When a pusher drone lands tail first, this part must touch before the propeller does, up to 30° nose up. Stations are in mm aft of the nose tip and heights above ground. Blade tips pass at station 882, height 10. The tail above is nearly round, and 3% fuller at 45°: radius 23 about height 75.6 at station 770, radius 18 about 78.1 at 816. It has M2 threaded points at station 770, 22° each side of straight down, and at 816, 62° each side. A 4.2 diameter recess opens downward at station 814, with the underside of a screw's head in it at height 64.5. Keep clear of an air outlet ending at station 757 and of the tail's end at 832. The ground pushes 90 N up, 45 N aft and 20 N sideways at station 858. It is a wearing part, and 60 a year are fitted.

For 30° of clearance the heel must lie no further forward than 882 − 10 / tan 30° = 865. I put it at 868, which gives 35°.

A bent wire would be lighter but would swing under the side load. I use a swept hollow fin, sintered from PA12 on its side. It grows from 7 mm thick at the ground to about 17 mm where it meets the tail. The last 4 mm is solid, but only 1 mm of it may wear away: the heel then lies at 867.4 with the blade tips 9 above it, which still gives 31°. At 1.4 mm the clearance is down to 30°, so a new skid is fitted once 1 mm has gone. At mid-height the beam stress is about 6 MPa; the stress round the screws is still to be tested.

At the top a 1.2 mm saddle wraps the tail, so the screws sit wide apart and resist twist. Each pair of screw pads is tied by a 3 mm web across the fin. A 4 mm peg enters the recess and locates the part while the screws go in. Three holes in the top let the powder out, and the tail covers them.

CAD program (CadQuery, mm):

```python
"""Tail skid. A hollow swept fin, closed at the top by a saddle that wraps the tail. A pair of screws holds each end of the saddle, each pair on a web
across the fin; a peg in the recess at station 814 locates it. z is the height above ground, and y = -station."""

import math
import cadquery as cq

WALL = 0.8  # the fin's skin at its sides
BOND = 0.2  # play of the peg across its recess, and small steps between faces
LEAD_IN = 0.4  # chamfer at the peg's tip
M2_HOLE = 2.4
POWDER_SLOT = (12, 4)  # the second is the diameter of the powder holes
HULL = [(0, 0, 57), (5, 12, 57), (15, 20, 57), (28, 26, 57), (53, 33, 57), (91, 39.5, 57), (142, 45, 57), (218, 49.5, 57),
        (300, 51, 57), (400, 50, 57.5), (528, 44.5, 61.5), (623, 37.5, 66.5), (718, 28.5, 72.5), (832, 16, 79)]
FULLNESS = 2.2  # of a section; 2 is a circle
HULL_END = HULL[-1][0]
STOCK = 130  # width of the saddle before it is trimmed to the tail
TAIL_SKID = [(0, 848, 868, 7), (66, 742, 826, 18)]  # z, leading edge, trailing edge, thickness
TAIL_SKID_SOLE = 4  # solid; 1 of it may wear away
SADDLE_THICK, SADDLE = 1.2, [(763, 57), (796, 60), (811, 75), (821, 75), (830, 66)]  # the fin's foot wraps the tail: station and z of its edge
TAIL_SKID_SCREWS = [(770, 22, 47.5), (816, 62, 42)]  # a pair at each end of the foot: station, degrees from straight down, z of the point of its web
TAIL_SKID_PAD = (8, 3.5)
TAIL_SKID_WEB, TAIL_SKID_NOSE, TAIL_SKID_VENTS = 3, 778, (788, 802, 821)  # thickness of the webs; stations where the solid nose ends, and of the powder holes
THRUST_Z = HULL[-1][2]
FORK_SCREW = 814
FORK_FLOOR, FORK_SEAT, FORK_COUNTERBORE = 10, 2.5, 4.2  # the recess ends 10 + 2.5 below THRUST_Z, the height of the propeller's axis; its diameter
AFT = cq.Vector(0, -1, 0)
UP = cq.Vector(0, 0, 1)
DOWN = cq.Vector(0, 0, -1)


def at(x, station, z):
    return cq.Vector(x, -station, z)


def on_line(a, b, value):
    """The second coordinate of the line from a to b where its first is value."""
    return a[1] + (b[1] - a[1]) * (value - a[0]) / (b[0] - a[0])


def boss(d, start, way, length):
    return cq.Workplane(cq.Plane(origin=start, normal=way)).circle(d / 2).extrude(length)


def faired(knots, values, x):
    """A smooth curve through values."""
    def slope(k):
        i = min(max(k, 1), len(knots) - 2)
        before, after = knots[i] - knots[i - 1], knots[i + 1] - knots[i]
        p, q = (values[i] - values[i - 1]) / before, (values[i + 1] - values[i]) / after
        return 0 if p * q == 0 else p + (q - p) * (2 * knots[k] - knots[i] - knots[i - 1]) / (before + after)
    k = min(max(sum(knot <= x for knot in knots) - 1, 0), len(knots) - 2)
    h = knots[k + 1] - knots[k]
    t = (x - knots[k]) / h
    return (1 + 2 * t) * (1 - t) ** 2 * values[k] + t * (1 - t) ** 2 * h * slope(k) + t * t * (3 - 2 * t) * values[k + 1] + t * t * (t - 1) * h * slope(k + 1)


def hull_size(station):
    """Half width and height of the centre line."""
    stations, halves, mids = zip(*HULL)
    return math.sqrt(faired(stations, [a * a for a in halves], station)), faired(stations, mids, station)


def reach(half, angle):
    """From a section's centre to its outline, at an angle from straight down."""
    t = math.radians(angle)
    return half / (abs(math.sin(t)) ** FULLNESS + abs(math.cos(t)) ** FULLNESS) ** (1 / FULLNESS)


def outward(angle):
    """The direction at an angle from straight down, across the tail."""
    t = math.radians(angle)
    return cq.Vector(math.sin(t), 0, -math.cos(t))


def hull_ring(station, inset=0.0):
    half, mid = hull_size(station)
    points = [at(0, station, mid) + outward(angle) * reach(half - inset, angle) for angle in range(0, 360, 15)]
    return cq.Wire.assembleEdges([cq.Edge.makeSpline(points, periodic=True, parameters=list(range(len(points) + 1)))])


def hull(start, end, inset=0.0):
    """The fuselage's body between two stations, inset under its skin."""
    steps = max(2, math.ceil((end - start) / 22))
    stations = [start + (end - start) * k / steps for k in range(steps + 1)]
    return cq.Workplane(obj=cq.Solid.makeLoft([hull_ring(s, inset) for s in stations]))


def radial(station, angle, side, out):
    """The axis of a screw at an angle from straight down, so far outside the skin, pointing out."""
    half, mid = hull_size(station)
    way = outward(side * angle)
    return cq.Plane(origin=at(0, station, mid) + way * (reach(half, angle) + out), normal=way)


def skid_screws(out):
    return [radial(station, angle, side, out) for station, angle, _ in TAIL_SKID_SCREWS for side in (1, -1)]


def tail_skid_body(zs, inset=0.0):
    outlines = []
    for z in zs:
        lead, trail, thick = (on_line(*[(row[0], row[k]) for row in TAIL_SKID], z) for k in (1, 2, 3))
        outlines.append(cq.Wire.makeEllipse((trail - lead) / 2 - 3 * inset, thick / 2 - inset, at(0, (lead + trail) / 2, z), UP, AFT))
    return cq.Workplane(obj=cq.Solid.makeLoft(outlines, True))


stations, top = (SADDLE[0][0], SADDLE[-1][0]), TAIL_SKID[1][0]
peg_top = THRUST_Z - FORK_FLOOR - FORK_SEAT - 3

saddle = (
    cq.Workplane("YZ")
    .polyline([(-stations[0], 0), (-stations[1], 0)] + [(-station, z) for station, z in SADDLE[::-1]])
    .close()
    .extrude(STOCK / 2, both=True)
    .edges("|X")
    .fillet(4)
    .intersect(hull(stations[0] - 2, stations[1] + 2, -SADDLE_THICK))
)

nose = cq.Workplane("XY", origin=at(0, TAIL_SKID_NOSE, 0)).box(
    STOCK, TAIL_SKID_NOSE - TAIL_SKID[1][1], STOCK, centered=(True, False, False)
)
room = (
    tail_skid_body((TAIL_SKID_SOLE, top + 1), WALL)
    .cut(hull(TAIL_SKID[1][1] - 5, HULL_END + 5, -SADDLE_THICK - BOND))
    .cut(nose)
)

skid = tail_skid_body((0, top)).union(saddle).cut(room)
for (station, _, point), seat in zip(TAIL_SKID_SCREWS, skid_screws(TAIL_SKID_PAD[1] - BOND)[::2]):
    x, z = seat.origin.x, seat.origin.z
    web = (
        cq.Workplane("XZ", origin=at(0, station, 0))
        .polyline([(0, point), (x, z), (0, z + 8), (-x, z)])
        .close()
        .extrude(TAIL_SKID_WEB / 2, both=True)
    )
    skid = skid.union(web)
for seat in skid_screws(TAIL_SKID_PAD[1]):
    skid = skid.union(boss(TAIL_SKID_PAD[0], seat.origin, -seat.zDir, TAIL_SKID_PAD[1] + 2))
skid = skid.cut(hull(TAIL_SKID[1][1] - 5, HULL_END))

peg = boss(FORK_COUNTERBORE - BOND, at(0, FORK_SCREW, peg_top), DOWN, 4.5).faces(">Z").edges().chamfer(LEAD_IN)
skid = skid.union(peg)

for seat in skid_screws(TAIL_SKID_PAD[1]):
    skid = skid.cut(boss(M2_HOLE, seat.origin, -seat.zDir, TAIL_SKID_PAD[1] + 1))
    skid = skid.cut(boss(TAIL_SKID_PAD[0] - 3, seat.origin, seat.zDir, 10))
for station in TAIL_SKID_VENTS:  # the powder leaves here, and the tail closes them
    half, mid = hull_size(station)
    skid = skid.cut(boss(POWDER_SLOT[1], at(0, station, top), DOWN, top - (mid - half) + SADDLE_THICK + 1))

result = skid
```
